Design the right wing panel, less its lower cover, for a 4.5 kg aircraft. 1,500 a year. Measure x from the aircraft's centre, y forward from the root's leading edge, z up from its chord.

- Root rib: ends at x = 78; 250 chord, 13% thick, 3.5% camber. A Ø10.5 screw boss at y -112, z 7 and a plug, 28 × 9, at y -42, z 6.5 stand out from it to x = 88.
- Joiner sleeves: Ø16 to x = 400 at y -72; Ø10 to x = 300 at y -150. Both are straight and rest on the cover.
- Outer spar: Ø8, from (272, -90, 4.2) to (880, -76, 31.5). Two 3 mm plywood links, at x = 281.5 and 396.5, tie it to the main sleeve.
- Motor firewall: 54 square, at x = 242, y = 22, with a 48 wide tray behind it at z 0 to 3.
- Aileron: x 560 to 900, hinged at 75% chord on three Ø2.5 points.
- Servo: 29 × 13 × 30, 75 ahead of the hinge near x = 690, reached from below.

Leads run from root to motor and servo. The left panel mirrors this one and holds a Ø6 pitot tube in its leading edge at x = 470. The panel needs 0.19 m² and ends by x = 1,050. It lifts 80 N, centred at x = 450. The aircraft should level itself in roll.

The tubes carry the bending, so this piece has to hold the air's shape and bed the tubes at little weight. I mould it in rigid polyurethane foam as a shell open underneath. Sleeves, spar and leads then drop in before the cover is glued on.

The skin over the bays is 5 mm, held by seven ribs 8 mm thick. Ribs are notched for the leads and bedded round the sleeves, with 2 mm to spare past the sleeve ends, because the foam shrinks in the cold.

The panel keeps its 250 mm chord and stays flat to x = 420, just past the straight joiner. From there it tapers to 204 mm at x = 910 and rises 29 mm, which gives the dihedral. A raked tip ends it at x = 1,000, with 0.21 m² in all.

Trailing edges are 3 mm thick so that the foam fills them. The upper half of the motor nacelle is moulded in one with the wing. Hinge holes are drilled in a jig.

The model, in CadQuery:

```python
"""Wing right."""

import math
import cadquery as cq

GLUE = 0.05  # bond line, a side
PLY = 3
STUB_X, RIB_T = 74, 2
JOINT_X = STUB_X + RIB_T
ROOT_X = JOINT_X + RIB_T
KINK_X, CAMBER = 420, 0.035
EDGE_T = 3  # trailing edges are blunt so that the foam fills them
WING = [(ROOT_X, 0, 250, 0, 0.13), (KINK_X, 0, 250, 0, 0.13), (910, -42, 204, 29, 0.13)]
WING_TIP = [WING[-1], (945, -49, 198, 31, 0.12), (975, -62, 188, 33, 0.1), (992, -80, 173, 35, 0.07), (1000, -106, 149, 36, 0.035)]
SKIN = 5
BAY_X = (ROOT_X + 14, 890)
BAY = ((BAY_X[0], 0.70), (KINK_X, 0.70), (BAY_X[1], 0.60))  # x, rear wall over chord
BAY_FRONT, COVER_LAP = 0.06, 6
RIBS_X, FOAM_RIB = (150, 208, 276, 304, 402, 540, 790), 8
CHANNELS_Y, CHANNEL_W, CHANNEL_H = (-42, -108), 16, 9  # cable notches in the ribs
JOINERS = {"main": (-72, 14, 12, 400), "rear": (-150, 8, 6, 300)}
SLEEVE_WALL = 0.9
SLEEVE_PLAY = 0.2
JOINER_END_PLAY = 2  # at each end: the foam shrinks in the cold, the carbon doesn't
SPAR_D = 8
SPAR_ENDS = ((272, -90, 4.2), (880, -76, 31.5))
WING_PLUG_AT, WING_SCREW_AT = (-42, 6.5), (-112, 7)
BOSS_D = 10.5
PLUG_H = 9
PLUG_FLANGE = 28
PITOT_X, PITOT_D, PITOT_L, PITOT_OUT = -470, 6, 80, 48
NACELLE_X = 242
NACELLE = [(-165, 7, -2, 13, 2, 0), (-145, 14, -4, 21, 2.1, 0), (-115, 22, -12, 29, 2.3, 0), (-75, 27, -20, 34, 2.6, 0), (-35, 29, -26, 35, 2.9, 0), (0, 29, -28, 32, 3.2, 0), (22, 27, -27, 27, 3.5, 0)]
FIREWALL_Y = NACELLE[-1][0]
NACELLE_ROOM_Y = -64
ESC_TRAY_W = 48
AILERON_X, AILERON_HORN_X, AILERON_HINGE = (560, 900), 690, 0.75
HINGE_GAP = 0.5
HINGE_D = 2.5
HINGE_L = 16
KNUCKLE_D = 4
KNUCKLE_W = 5
HINGES = (-105, 45, 185)
ROD_STEP = 7
SERVO_REACH = 75
SERVO_SINK = 4
SERVO_ARM = 13
SERVO_X, SERVO_Y, SERVO_T = (-33.5, -7.5), (-7, 22), 13  # 18 g servo, 29 x 13 x 30, from its arm
SERVO_LUG_X, SERVO_LUG = (-14.5, -12.5), 5.5
SERVO_PLUG, SERVO_PLUG_GAP, SERVO_LEAD_Y, PLUG_POCKET_W = (22, 9.5, 4), 3, 5, 12  # mated pair, three pins at 2.54


def pad(x, y, z, at="XY"):
    """A block or pocket between three pairs of faces."""
    return (
        cq.Workplane(at)
        .transformed(offset=(sum(x) / 2, sum(y) / 2, sum(z) / 2))
        .box(abs(x[1] - x[0]), abs(y[1] - y[0]), abs(z[1] - z[0]))
    )


def groove(a, b, d, depth=20):
    """The round-bottomed bed of a rod from a to b, open below."""
    a, b, down = cq.Vector(*a), cq.Vector(*b), cq.Vector(0, 0, -1)
    way = (b - a).normalized()
    return (
        cq.Workplane(cq.Plane(a, down - way * way.dot(down), way))
        .moveTo(0, d / 2)
        .threePointArc((-d / 2, 0), (0, -d / 2))
        .lineTo(depth, -d / 2)
        .lineTo(depth, d / 2)
        .close()
        .extrude((b - a).Length)
    )


def both(size, middle=0):
    return (middle - size / 2, middle + size / 2)


def row_at(rows, place):
    """A table's row between two of its rows."""
    a, b = next(((a, b) for a, b in zip(rows, rows[1:]) if place <= b[0]), rows[-2:])
    return tuple(u + (v - u) * (place - a[0]) / (b[0] - a[0]) for u, v in zip(a, b))


def oval(y, half, low, high, n, mid, inset=0):
    """A cross-section of the nacelle."""
    points = []
    for k in range(24):
        c, s = -math.cos(k * math.pi / 12), math.sin(k * math.pi / 12)
        r = (abs(c) ** n + abs(s) ** n) ** (-1 / n)
        points.append(cq.Vector((half - inset) * r * c, y, mid + ((high - mid if s > 0 else mid - low) - inset) * r * s))
    return cq.Wire.assembleEdges([cq.Edge.makeSpline(points, periodic=True, parameters=list(range(25)))])


def nacelle(inset=0):
    sections = [oval(*row, inset) for row in NACELLE if not inset or row[2] < -2 * inset]
    return cq.Workplane(obj=cq.Solid.makeLoft(sections)).translate((NACELLE_X, 0, 0))


def foil_point(station, u, side, camber=0):
    """A point of a four-digit wing section at the share u of its chord: upper face (1), mean line (0) or lower face (-1)."""
    x, lead, chord, rise, thick = station
    half = 5 * thick * chord * (0.2969 * u**0.5 - 0.126 * u - 0.3516 * u**2 + 0.2843 * u**3 - 0.1036 * u**4) + EDGE_T / 2 * u
    mean = camber * chord * (u * (0.8 - u) / 0.16 if u < 0.4 else (0.2 + 0.8 * u - u * u) / 0.36)
    return cq.Vector(x, lead - u * chord, rise + mean + side * half)


def foil(station, camber=0):
    points = [foil_point(station, 1 - math.cos(k * math.pi / 24), -1 if k > 0 else 1, camber) for k in range(-12, 13)]
    return cq.Wire.assembleEdges([cq.Edge.makeSpline(points, parameters=list(range(25))), cq.Edge.makeLine(points[-1], points[0])])


def panel(stations, tip, camber=0):
    """A straight-tapered flying surface with its raked tip."""
    straight = cq.Solid.makeLoft([foil(s, camber) for s in stations], True)
    raked = cq.Solid.makeLoft([foil(s, camber) for s in tip])
    return cq.Workplane(obj=straight).union(cq.Workplane(obj=raked))


def rise(x):
    return row_at(WING, abs(x))[3]


def aileron_frame():
    """x along the hinge line, y forward."""
    a, b = (foil_point(row_at(WING, x), AILERON_HINGE, 0, CAMBER) for x in AILERON_X)
    way = (b - a).normalized()
    origin = a + (b - a) * ((AILERON_HORN_X - AILERON_X[0]) / (AILERON_X[1] - AILERON_X[0]))
    return cq.Plane(origin, way, way.cross(cq.Vector(0, 1, 0)))


AILERON_SPAN = tuple(x - AILERON_HORN_X for x in AILERON_X)


def sleeve_d(name):
    return JOINERS[name][1] + SLEEVE_PLAY + 2 * SLEEVE_WALL


def joiner_at(name, x=0):
    """A point of a joiner's axis in the wing's frame; the sleeves lie on the wing's cover."""
    return (x, JOINERS[name][0], sleeve_d(name) / 2 + GLUE)


def servo_pocket(hinge):
    """The bed of a servo that lies flat in the wing, open below, with a well for its arm and room for its plug."""
    at = cq.Workplane(hinge).transformed(offset=(-ROD_STEP / 2, SERVO_REACH, -SERVO_SINK)).plane
    z = (SERVO_T / 2, -20)
    return (
        pad((SERVO_X[0] - GLUE, SERVO_X[1]), (SERVO_Y[0] - GLUE, SERVO_Y[1] + GLUE), z, at)
        .union(pad((SERVO_LUG_X[0] - 0.5, SERVO_LUG_X[1] + 0.5), (SERVO_Y[0] - SERVO_LUG - 0.5, SERVO_Y[1] + SERVO_LUG + 0.5), z, at))
        .union(pad((SERVO_X[1], 7), (-SERVO_ARM, SERVO_ARM + 3), z, at))
        .union(pad((SERVO_X[0] - SERVO_PLUG[0] - 2 * SERVO_PLUG_GAP, SERVO_X[0]), both(PLUG_POCKET_W, SERVO_LEAD_Y), z, at))
    )


def hinge_holes(places, at):
    """Holes for the hinge points, forward into the fixed surface."""
    mouth = at.toWorldCoords((0, KNUCKLE_D / 2, 0))
    return (
        cq.Workplane(cq.Plane(mouth, at.xDir, at.yDir))
        .pushPoints([(x, 0) for x in places])
        .circle(HINGE_D / 2 + GLUE)
        .extrude(HINGE_L + 1 - KNUCKLE_D / 2)
    )


def below_chord():
    """All that lies under the right wing's chords."""
    line = [(0, 0), *((s[0], s[3]) for s in WING[1:] + WING_TIP[1:]), (1100, WING_TIP[-1][3])]
    return cq.Workplane("XZ", origin=(0, 100, 0)).polyline(line + [(1100, -100), (0, -100)]).close().extrude(420)


def cover_outline():
    """The plan of the lower cover, with the tongue that is the nacelle's underside."""
    edge = lambda x, u, lap: (x, foil_point(row_at(WING, x), u, 0).y + lap)
    places = [(ROOT_X - 1, BAY[0][1]), BAY[1], (BAY_X[1] + COVER_LAP, BAY[2][1])]
    front = [edge(x, BAY_FRONT, COVER_LAP) for x, _ in places]
    rear = [edge(x, u, -COVER_LAP) for x, u in places[::-1]]
    left, right = both(2 * (NACELLE[-2][1] + 3 - 2), NACELLE_X) if False else both(2 * (NACELLE[-2][1] + 3), NACELLE_X)
    tongue = [(left, front[0][1]), (left, FIREWALL_Y + 1), (right, FIREWALL_Y + 1), (right, front[0][1])]
    return cq.Workplane("XY", origin=(0, 0, -60)).polyline([front[0], *tongue, *front[1:], *rear]).close().extrude(120)


def bay_section(x, rear):
    station = row_at(WING, x)
    roof = [foil_point(station, BAY_FRONT + (rear - BAY_FRONT) * (k / 8) ** 1.5, 1, CAMBER) - cq.Vector(0, 0, SKIN + 0.5 * (k < 2)) for k in range(9)]
    floor = [cq.Vector(x, p.y, station[3] - 2) for p in (roof[-1], roof[0])]
    walls = [cq.Edge.makeLine(a, b) for a, b in zip([roof[-1], *floor], [*floor, roof[0]])]
    return cq.Wire.assembleEdges([cq.Edge.makeSpline(roof, parameters=list(range(9))), *walls])


def wing_bays(hinge):
    """The hollows between the ribs."""
    pitot_y = row_at(WING, -PITOT_X)[1] + PITOT_OUT
    ribs = pad(both(PITOT_D + 8, -PITOT_X), (pitot_y - PITOT_L + 4, 0), (-10, 60))
    for x in RIBS_X:
        ribs = ribs.union(pad(both(FOAM_RIB, x), (-200, 0), (-10, 60)))
    ribs = ribs.union(pad((SERVO_X[0] - 12, 12), (SERVO_REACH - 20, SERVO_REACH + 34), (-20, 30), hinge))
    ribs = ribs.union(pad((SERVO_X[0] - SERVO_PLUG[0] - 14, 0), both(PLUG_POCKET_W + 8, SERVO_REACH + SERVO_LEAD_Y), (-20, 30), hinge))
    return cq.Workplane(obj=cq.Solid.makeLoft([bay_section(*place) for place in BAY], True)).cut(ribs)


def nacelle_room():
    return nacelle(SKIN).intersect(pad(both(80, NACELLE_X), (NACELLE_ROOM_Y, FIREWALL_Y + 1), (-60, 60)))


def wing_beds(hinge):
    """Beds and cable ways."""
    beds = groove(*SPAR_ENDS, SPAR_D + 2 * GLUE, 10)
    for name, (_, _, _, end) in JOINERS.items():
        beds = beds.union(groove(joiner_at(name, JOINT_X), joiner_at(name, end + JOINER_END_PLAY), sleeve_d(name) + 2 * GLUE, 10))
    return (
        beds.union(groove((JOINT_X, *WING_SCREW_AT), (BAY_X[0] + 1, *WING_SCREW_AT), BOSS_D + 0.4, 9))
        .union(pad((JOINT_X, BAY_X[0] + 1), both(PLUG_FLANGE + 1, WING_PLUG_AT[0]), (-1, WING_PLUG_AT[1] + PLUG_H / 2 + 0.5)))
        .union(pad(both(ESC_TRAY_W + 0.4, NACELLE_X), (NACELLE_ROOM_Y, FIREWALL_Y + 1), (-1, PLY)))
        .union(pad((BAY_X[0] + 2, KINK_X), both(CHANNEL_W, CHANNELS_Y[0]), (-1, CHANNEL_H + 3)))
        .union(pad(both(FOAM_RIB + 2, RIBS_X[5]), both(CHANNEL_W, CHANNELS_Y[1]), (0, rise(RIBS_X[5]) + CHANNEL_H)))
        .union(pad((SERVO_X[0] - SERVO_PLUG[0] - 16, SERVO_X[0] - SERVO_PLUG[0]), both(6, SERVO_REACH + SERVO_LEAD_Y), (-6, 2.5), hinge))
    )


def aileron_room(hinge):
    """The aileron's cutout with its hinge notches."""
    room = pad((AILERON_SPAN[0] - 1, AILERON_SPAN[1] + 1), (-100, HINGE_GAP), (-30, 30), hinge)
    for x in HINGES:
        room = room.union(pad(both(KNUCKLE_W + 1, x), both(KNUCKLE_D + 2), (-15, 15), hinge))
    return room


def make_wing_right():
    """The right wing and the upper half of its nacelle: a ribbed shell, open underneath."""
    hinge = aileron_frame()
    return (
        panel(WING, WING_TIP, CAMBER)
        .union(nacelle())
        .cut(below_chord().intersect(cover_outline()))
        .cut(wing_bays(hinge))
        .cut(nacelle_room())
        .cut(wing_beds(hinge))
        .cut(aileron_room(hinge).union(servo_pocket(hinge)))
        .cut(hinge_holes(HINGES, hinge))
    )


result = make_wing_right()
```
